Background: a chain wheel sits on the end of a 50 mm shaft that also takes the thrust of a vehicle's drive screw. One bolt in the shaft's end clamps wheel and bearing against a shoulder. This part passes the bolt's force to the wheel.

- The wheel's end face is flat, from its 50 mm bore out to a radius of 80 mm.
- A keyway 14.2 mm wide cuts into that face, out to a radius of 28.8 mm. The key must not work out.
- The shaft ends 2 mm below the face and has an M16 thread; the bolt's head is 24 mm across flats.
- Thrust: 3.2 kN either way.
- Outdoors, close to the ground.
- Two a year.

The bolt's head is much smaller than the wheel's bore, so this plate has to bridge the gap. A 70 mm disc reaches past the keyway's corners, at about 30 mm radius, and rests on sound metal all round while it shuts the key in.

Bending sets the thickness. Across a diameter the moment is F / π × 13 mm, on a section of 52.5 × 7.94² / 6 = 552 mm³. The thrust alone gives 24 MPa, and 20 kN of bolt preload gives 150 MPa. So 7.94 mm mild steel plate serves, provided the bolt is tightened to about 65 N m and secured with thread lock, not to its full strength.

The 17.5 mm hole clears the M16 bolt. Because the shaft stops short of the face, the plate bears only on the wheel. It is a flat laser-cut ring.

CAD program (FreeCAD, mm):

```python
"""End washer."""

import FreeCAD as App
import Part
from FreeCAD import Vector

PLATE_5_16 = 7.94
CLEAR = {3: 3.4, 4: 4.5, 5: 5.5, 6: 6.6, 8: 9, 10: 11, 12: 13.5, 14: 16, 16: 17.5}
END_WASHER_D = 70


def ring(outside, bore, length, start=0):
    base = Vector(0, 0, start)
    return Part.makeCylinder(outside / 2, length, base).cut(
        Part.makeCylinder(bore / 2, length, base)
    )


def make_end_washer():
    return ring(END_WASHER_D, CLEAR[16], PLATE_5_16)


result = make_end_washer()
Part.show(result)
```
